Job: carry a motor's rotor in two ball bearings and drive a gearhead pinion. Positions are in mm rearward from the motor's mounting face.

The pinion fits a plain 5 mm end whose tip is at −12.7. The bearings have a 5 mm bore, are 4 wide, and have inner rings 7 across. The front one lies from −1.1 to 2.9, the rear one from 13 to 17. The front one is fitted from the tip, and a spring pushes its outer ring forward with 7.8 N. The rotor's hub has a 4 mm bore (H6), runs from 17 to 21 and clamps the rear inner ring. The tube between the bearings has a 10.5 bore.

Loads: 25 N across at −5, 50 N rearward on the tip at rest, and 1.1 N m peak from the hub. The rotor runs with a 0.28 air gap, so it must run true. Dry, indoors. 3,000 per year.

Bearing fits of a few microns and a true-running rotor mean grinding, so the shaft is turned with stock in 420 stainless, hardened, then ground. A centre hole in the tip supports it.

The journals are 5.004, a light press in both inner rings. The output end is 4.99, so the front bearing slides over it before it meets its journal. Between the bearings a 6.6 collar sets their distance. It stays inside the 7 mm rings, clear of the shields, and takes the 50 N by its rear face. It can't hold the front inner ring against the spring, which pushes that ring away from it through the balls. The press does, and since k5 may leave only 0.001 of it, retaining compound goes into the ring's bore as well.

The rear journal stops at 16.8, 0.2 short of the ring's end, so the hub clamps the ring and not the shaft. The hub's seat is 4.025, a press fit in the 4 mm bore.

Undercuts 0.15 deep let the wheel run out at each shoulder. The thinnest, 3.725 at the hub, sees 16 × 1,100 / (π × 3.725³) = 108 MPa at peak torque, low for hardened steel.

The model, in build123d:

```python
"""Shaft. Output end, front journal, the collar between the two inner rings, rear journal, and the bell's seat."""

import math
from build123d import *

EDGE = 0.2  # broken edge
LEAD_IN = 0.3  # chamfer at the mouth of a fit
PILOT_H = 1.5
UNDERCUT_W = 0.5
UNDERCUT_DEPTH = 0.15
BEARING_BORE = 5
BEARING_W = 4
FRONT_BEARING_Z = -PILOT_H + 0.4
FRONT_BEARING_END = FRONT_BEARING_Z + BEARING_W
REAR_BEARING_Z = 13  # it locates the rotor both ways
REAR_BEARING_END = REAR_BEARING_Z + BEARING_W
BODY_L = 21
ABUTMENT_D = 6.6  # the hub's nose and the shaft's collar bear on the inner rings alone
HUB_BORE = 4
SHAFT_D = 5
OUTPUT_D = SHAFT_D - 0.01
JOURNAL_D = BEARING_BORE + 0.004  # 5 k5
JOURNAL_END = REAR_BEARING_END - 0.2  # short of the hub, which clamps the inner ring
SHAFT_OUT = 12.7
SHAFT_TIP = 0.5
CENTRE_D = 1.8
CENTRE_SINK_D = 2  # 60 degrees, for the tailstock
CENTRE_DEPTH = 3
SHAFT_SEAT_D = HUB_BORE + 0.025  # press fit

output, journal, collar, seat = OUTPUT_D / 2, JOURNAL_D / 2, ABUTMENT_D / 2, SHAFT_SEAT_D / 2
neck, front_neck, rear_neck = journal - UNDERCUT_DEPTH, FRONT_BEARING_END - UNDERCUT_W, REAR_BEARING_Z + UNDERCUT_W
point = CENTRE_D / 2 / math.tan(math.radians(118 / 2))
sink = (CENTRE_SINK_D - CENTRE_D) / 2 / math.tan(math.radians(60 / 2))
with BuildPart() as shaft:
    with BuildSketch(Plane.XZ):
        with BuildLine():
            Polyline(
                (0, -SHAFT_OUT + CENTRE_DEPTH + point), (CENTRE_D / 2, -SHAFT_OUT + CENTRE_DEPTH),
                (CENTRE_D / 2, -SHAFT_OUT + sink), (CENTRE_SINK_D / 2, -SHAFT_OUT),
                (output - SHAFT_TIP, -SHAFT_OUT), (output, -SHAFT_OUT + SHAFT_TIP), (output, FRONT_BEARING_Z), (journal, FRONT_BEARING_Z + EDGE),
                (journal, front_neck), (neck, front_neck), (neck, FRONT_BEARING_END), (collar, FRONT_BEARING_END),
                (collar, REAR_BEARING_Z), (neck, REAR_BEARING_Z), (neck, rear_neck), (journal, rear_neck),
                (journal, JOURNAL_END - LEAD_IN), (journal - LEAD_IN, JOURNAL_END),
                (seat - UNDERCUT_DEPTH, JOURNAL_END), (seat - UNDERCUT_DEPTH, JOURNAL_END + UNDERCUT_W), (seat, JOURNAL_END + UNDERCUT_W),
                (seat, BODY_L - LEAD_IN), (seat - LEAD_IN, BODY_L), (0, BODY_L),
                close=True)
        make_face()
    revolve(axis=Axis.Z)

result = shaft.part
```
